Design the glowing blue line on the front of a toy robot: a U, 49.2 mm across its upper ends and 104.3 mm high on its centre line, lying in a groove 2.6 mm wide and 0.85 mm deep that follows the column's curved front. The only lamps are two 3 mm LEDs, one behind each upper end, which point forward through 1.7 mm holes and end about 2 mm behind the groove's floor; the whole line has to shine evenly from them. The wall is 1.8 mm thick and may have holes wherever the strip needs them, but the two mouldings shrink differently, and no fastening may show (50,000 a year).

With lamps only at the ends, the line has to be a light guide, so it is moulded in clear blue polystyrene with polished faces. A 1.5 mm peg at each end reaches back through the hole almost to the LED. A 45° facet in front of it turns the light down the strip; polystyrene reflects fully what meets the facet at more than 39°, and so all light that runs straight along the peg. The facet lies far enough back (`FACET_Y` = -34.5) to reach just below the peg's underside. If it lay 0.5 mm further forward, it would end 0.4 mm above the underside; about a fifth of the peg's light would pass under it and straight out of the front, and each end would show a bright dot instead of an even line. The price is that the facet's top lies in the hole, behind the strip, and the light that it turns down there, over a quarter of the peg's, is lost.

The facet is also silvered with hot-stamped foil: a 3 mm LED usually spreads its light 15° or more to each side, and what leans over 10° toward the facet (6° inside the peg) would go out through a bare one and leave a bright dot there still. Both facets lie in one plane, so one stroke of the press can silver them.

Light leaks wherever the guide touches the wall or glue. The strip is therefore 1.6 mm wide in its 2.6 mm groove and keeps 0.15 mm of air behind it. It stands on seven small feet with 1 mm pins that pass through the wall and are glued inside.

The two pegs locate it, so the pins' holes can be slots that allow for shrinkage. The front stands 0.35 mm proud with rounded edges. The back is frosted more and more toward the bow, which lets out more light where less arrives.

The part in build123d (millimetres):

```python
"""Light strip. A light guide, glued by its pins alone. Its back is frosted, more and more toward the bow, so that it shines evenly."""

import functools
import math
from bisect import bisect
from build123d import *

STEP_Z = 26
COLUMN = [(24, 34.9, -38.9, 170, 8, 1), (28, 34.9, -38.8, 170, 8, 1), (40, 34.6, -38.2, 160, 8.5, 1.5), (50, 34.1, -37.6, 150, 8.5, 2.5),
          (70, 33.2, -36.8, 150, 8.5, 3.5), (95, 32.6, -36.1, 150, 8.5, 4), (120, 31.8, -35.8, 150, 8, 4), (140, 31.1, -36.1, 150, 7.2, 4),
          (152, 30.5, -36.7, 145, 6.6, 3), (158, 30.3, -37.7, 115, 6.3, 2.2), (163, 30.3, -40.4, 85, 6.5, 1.5), (167, 30.5, -41, 115, 6.5, 1.2),
          (172, 30.6, -41.2, 125, 6.5, 1), (178, 29.8, -41.2, 125, 6.5, 1), (184, 27.4, -41.2, 125, 6.5, 1), (190, 23.2, -41.2, 125, 6.5, 1),
          (195, 19, -41.2, 125, 6.5, 1)]
SPLAY_Y = -12
SECTION_STEP = 3
SECTION_END_Y = 8
STRIP_PATH = [(0, 53.7), (7.7, 54), (14.1, 54.9), (20.1, 57.5), (23.4, 62.5), (24.2, 69), (23.9, 85), (23.3, 110), (23.1, 126), (23.5, 142), (24.6, 158)]
LIGHT_W = 1.6
LIGHT_PROUD = 0.35
LIGHT_ROUND = 0.45
GROOVE_DEPTH = 0.85
LIGHT_PINS = [STRIP_PATH[k] for k in (0, 4, 6, 8)]  # the strip stands on pins, with air all round it
LIGHT_AIR, LIGHT_PIN_D, LIGHT_PIN_L, LIGHT_FOOT_D = 0.15, 1, 1.3, 1.4
LAMP_FLOOR_Y = -32.2
LAMP_PEG_D = 1.5
FACET_Y = -34.5  # far enough back for the facet to reach below the peg's underside
Y = Vector(0, 1, 0)
Z = Vector(0, 0, 1)
SIDES = (-1, 1)
CUT, KEEP = Mode.SUBTRACT, Mode.INTERSECT
ON_BASE = (Align.CENTER, Align.CENTER, Align.MIN)


def rod(at, way, d, length, mode=Mode.ADD):
    with Locations(Plane(at, z_dir=way)):
        Cylinder(d / 2, length, align=ON_BASE, mode=mode)


def both_sides(half):
    """The points of a symmetric line, from those of its right half, which begins on the centre line."""
    return [(-x, v) for x, v in half[:0:-1]] + list(half)


def smooth(rows, z):
    """The sizes at z, on curves that pass through the rows and never overshoot them."""
    rates = [[(v - u) / (b[0] - a[0]) for u, v in zip(a, b)] for a, b in zip(rows, rows[1:])]
    slopes = [rates[0], *([2 * p * q / (p + q) if p * q > 0 else 0 for p, q in zip(a, b)] for a, b in zip(rates, rates[1:])), rates[-1]]
    k = min(max(bisect([r[0] for r in rows], z) - 1, 0), len(rows) - 2)
    h = rows[k + 1][0] - rows[k][0]
    t = (z - rows[k][0]) / h
    return [(1 + 2 * t) * (1 - t) ** 2 * a + t * (1 - t) ** 2 * h * p + t * t * (3 - 2 * t) * b + t * t * (t - 1) * h * q
            for a, b, p, q in zip(rows[k], rows[k + 1], slopes[k], slopes[k + 1])][1:]


def column_section(z, inset):
    half, front, crown, corner, splay = smooth(COLUMN, z)
    below, above = smooth(COLUMN, z - 2), smooth(COLUMN, z + 2)
    half -= inset * math.hypot(1, (above[0] - below[0]) / 4)
    front += inset * math.hypot(1, (above[1] - below[1]) / 4)
    crown, corner, splay = crown - inset, corner - inset, math.radians(splay)
    turn = math.asin((half * math.cos(splay) + (front + crown - SPLAY_Y) * math.sin(splay) - corner) / (crown - corner)) - splay
    cx, cy = (crown - corner) * math.sin(turn), front + crown - (crown - corner) * math.cos(turn)
    points = [(crown * math.sin(f * turn), front + crown - crown * math.cos(f * turn)) for f in (0, 0.35, 0.65, 0.85, 0.94)]
    points += [(cx + corner * math.sin(a), cy - corner * math.cos(a)) for a in (turn + (math.pi / 2 - splay - turn) * k / 5 for k in range(6))]
    x, y = points[-1]
    points += [(x + f * (SECTION_END_Y - y) * math.tan(splay), y + f * (SECTION_END_Y - y)) for f in (0.05, 0.12, 0.25, 0.55, 1)]
    run = (0, 8.4, 15.6, 20.4, 22.6, 24, 26, 28, 30, 32, 34, 35.8, 38.3, 43, 53.8, 70)
    line = [Vector(x, y, z) for x, y in both_sides(points)]
    return Wire([Edge.make_spline(line, parameters=[-s for s in run[:0:-1]] + list(run)), Edge.make_line(line[-1], line[0])])


@functools.cache
def column(inset=0.0):
    """The column's outer body, or what lies so far inside its surface."""
    first = STEP_Z - bool(inset)
    return Solid.make_loft([column_section(z, inset) for z in range(first, COLUMN[-1][0] - 1, SECTION_STEP)])


def light_band(width):
    """The U on the column's front, as a prism from front to back."""
    path = Edge.make_spline([Vector(*p) for p in both_sides(STRIP_PATH)])
    stations = [(path @ (k / 60), path % (k / 60)) for k in range(61)]
    with BuildPart() as part:
        with BuildSketch(Plane.XZ.offset(25)):
            with BuildLine():
                left, right = (Spline(*(p + Z.cross(t) * s * width / 2 for p, t in stations)) for s in SIDES)
                for end, s in zip((0, 1), SIDES):
                    ThreePointArc(left @ end, path @ end + (path % end) * s * width / 2, right @ end)
            make_face()
        extrude(amount=20)
    return part.part


def light_seats():
    """The spot faces in the groove's floor on which the strip stands"""
    floor = column(GROOVE_DEPTH).faces().sort_by(SortBy.AREA)[-1]
    return [floor.find_intersection_points(Axis((x, -50, z), Y))[0][0] + Y * LIGHT_AIR for x, z in both_sides(LIGHT_PINS)]


with BuildPart() as part:
    add(light_band(LIGHT_W))
    add(column(GROOVE_DEPTH - LIGHT_AIR), mode=CUT)
    add(column(-LIGHT_PROUD), mode=KEEP)
    fillet(part.faces().sort_by(SortBy.AREA)[-2:].sort_by(lambda face: face.bounding_box().min.Y)[0].edges(), LIGHT_ROUND)
    for seat in light_seats():
        rod(seat, -Y, LIGHT_FOOT_D, 0.7)
        rod(seat, Y, LIGHT_PIN_D, LIGHT_PIN_L)
    for s in SIDES:  # pegs that take the light from the lamps
        rod((s * STRIP_PATH[-1][0], LAMP_FLOOR_Y - 0.1, STRIP_PATH[-1][1]), -Y, LAMP_PEG_D, 2.3)
    with BuildSketch(Plane.YZ):  # facets at 45 degrees, silvered with hot-stamped foil, turn it down the strip
        with Locations((FACET_Y, STRIP_PATH[-1][1])):
            Polygon((-2, -2), (2, 2), (-2, 2), align=None)
    extrude(amount=30, both=True, mode=CUT)

result = part.part
```
